- Job: hangs a thin dust sleeve under the lower platen of a tablet press. The sleeve keeps powder off the ram and fingers out of the gap below the platen.
- Sleeve: stainless sheet, 220 mm bore, 1.5 mm wall, 202 mm long, 1.7 kg. It is joined to this part for good, and its lower edge must hang 205 mm under the platen.
- Platen: flat underside with four M6 threads, 15 mm deep, on a 250 mm circle, at 45 degrees to the machine's sides.
- Inside the sleeve stands a steel stop collar, 215 mm in diameter. The platen lands on it with its bare underside, so the collar must pass through.
- Motion: 200 mm up and down with the platen, at up to 110 mm/s.
- Chlorine dust falls on everything here.
- Quantity: 60 a year.

This is a flat ring between a sleeve and four screws, so I laser-cut it from 304 sheet. That welds to the stainless sleeve and stands the chlorine dust as well as the sleeve does.

The bore is 220 mm, the same as the sleeve's. The 215 mm collar then passes with 2.5 mm all round and meets the platen itself; a smaller bore than the collar would put the ring between them and carry the press force.

The thickness is 3 mm, which with the 202 mm sleeve butted underneath gives the 205 mm drop. The load is only the sleeve's 17 N and its jolts, shared by four M6 screws.

The outside is 270 mm. A 10 mm screw head on the 250 mm circle then has 5 mm of sheet beyond it, and 8.5 mm between it and the sleeve for the weld. The holes are 6.6 mm.

CAD program (CadQuery, mm):

```python
"""Dust flange."""

import cadquery as cq

CLEAR = {3: 3.4, 4: 4.5, 5: 5.5, 6: 6.6, 8: 9, 10: 11, 12: 13.5, 16: 17.5}
DUST_SLEEVE_BORE = 220
DUST_FLANGE_D = 270
DUST_FLANGE_T = 3

result = (
    cq.Workplane("XY")
    .circle(DUST_FLANGE_D / 2)
    .circle(DUST_SLEEVE_BORE / 2)
    .extrude(DUST_FLANGE_T)
    .cut(
        cq.Workplane("XY")
        .polarArray(250 / 2, 45, 360, 4)
        .circle(CLEAR[6] / 2)
        .extrude(DUST_FLANGE_T)
    )
)
```
